- Housing of a foot-operated air valve, on top of a pump's 4 mm steel cover. 1,500 a year.
- Datum: the valve stem's axis, where it meets the cover. Air leaves downward through a 16 mm hole there, sealed by an O-ring 16 × 2 mm.
- Stem: 8 mm, with O-rings 11.2 and 29.5 mm up at rest and a thin waist between them. Its 11 mm foot, 7 to 9 mm up, is pushed upward by a spring. Pressed down 7 mm, the lower ring must come free and the upper one stay sealed.
- A pedal presses the stem, whose top is 41 mm up, and must then land on the housing at 34 mm with up to 900 N.
- Supply: 7.9 bar, G 1/4 port for a coupler plug on the +x side.
- Fixing: threads M6, 14 mm deep, under the cover at x = 9, y = ±15 mm.

At 7.9 bar strength is no issue; the work is in the bores. The block is milled from 6061-T6, 43 by 46 by 30 mm, then drilled, reamed and tapped, all in straight lines.

The stem runs in a reamed 8 mm bore, with a cone at its foot to lead the O-rings in. Below 9 mm it opens into a 16 mm chamber: when the stem goes down, the lower ring drops into it and air passes the waist. The inlet enters at 18.5 mm through a 4 mm drilling, so the upper ring, then 22.5 mm up, stays above it.

A 22 mm collar rises to 34 mm and takes the pedal, so the stem never carries the foot's full force. Two M6 × 40 screws sit in counterbores 6.5 mm deep, which hides their heads and leaves 12.5 mm in the threads below. A recess 1.5 mm deep holds the O-ring on the cover.

The part in CadQuery (millimetres):

```python
"""Air block."""

from math import radians, tan
import cadquery as cq

VALVE_W, VALVE_H, SCREW_SEAT = 46, 30, 23.5
AIR_ENDS = (-14, 29)
COLLAR = (22, 34)
INLET_Z = 18.5
AIR_SCREWS = [(9, -15), (9, 15)]
SEAL_DEPTH = 1.5
CHAMBER_H = 9
AIR_WAY = 16
G14 = 13.16, 1.337  # the air port is G 1/4, as the shop taps no NPT
POINT = tan(radians(31))  # of a 118 degree drill
LEAD = 1  # depth of the 60 degree cone that takes a seal into its bore

block = (
    cq.Workplane("XY")
    .center(sum(AIR_ENDS) / 2, 0)
    .rect(AIR_ENDS[1] - AIR_ENDS[0], VALVE_W)
    .extrude(VALVE_H)
    .edges("|Z and <X").fillet(12)
    .edges("|Z and >X").fillet(3)
)
block = block.union(cq.Workplane("XY").circle(COLLAR[0] / 2).extrude(COLLAR[1]))

# O-ring seat, chamber and reamed bore
seal_r, chamber_r, bore_r = (AIR_WAY + 4) / 2, AIR_WAY / 2, 8 / 2
bore = (
    cq.Workplane("XZ")
    .polyline([
        (0, 0),
        (seal_r, 0),
        (seal_r, SEAL_DEPTH),
        (chamber_r, SEAL_DEPTH),
        (chamber_r, CHAMBER_H),
        (bore_r + LEAD * tan(radians(30)), CHAMBER_H),
        (bore_r, CHAMBER_H + LEAD),
        (bore_r, COLLAR[1] + 1),
        (0, COLLAR[1] + 1),
    ])
    .close()
    .revolve(360, (0, 0), (0, 1))
)

# tapped air inlet
d, pitch = G14
length = 11.5
depth = length + 2.5 * pitch
r = round(d - pitch + 0.001, 1) / 2
inlet = (
    cq.Workplane("XZ", origin=(AIR_ENDS[1], 0, INLET_Z))
    .polyline([
        (0, 0),
        (0, d / 2),
        (-length, d / 2),
        (-length, r),
        (-depth, r),
        (-depth - r * POINT, 0),
    ])
    .close()
    .revolve(360, (0, 0), (1, 0))
)
air_hole = cq.Workplane("YZ", origin=(0, 0, INLET_Z)).circle(4 / 2).extrude(AIR_ENDS[1])

block = block.cut(bore).cut(inlet).cut(air_hole)

result = (
    block.copyWorkplane(cq.Workplane("XY", origin=(0, 0, VALVE_H)))
    .pushPoints(AIR_SCREWS)
    .cboreHole(6.6, 11, VALVE_H - SCREW_SEAT)
)
```
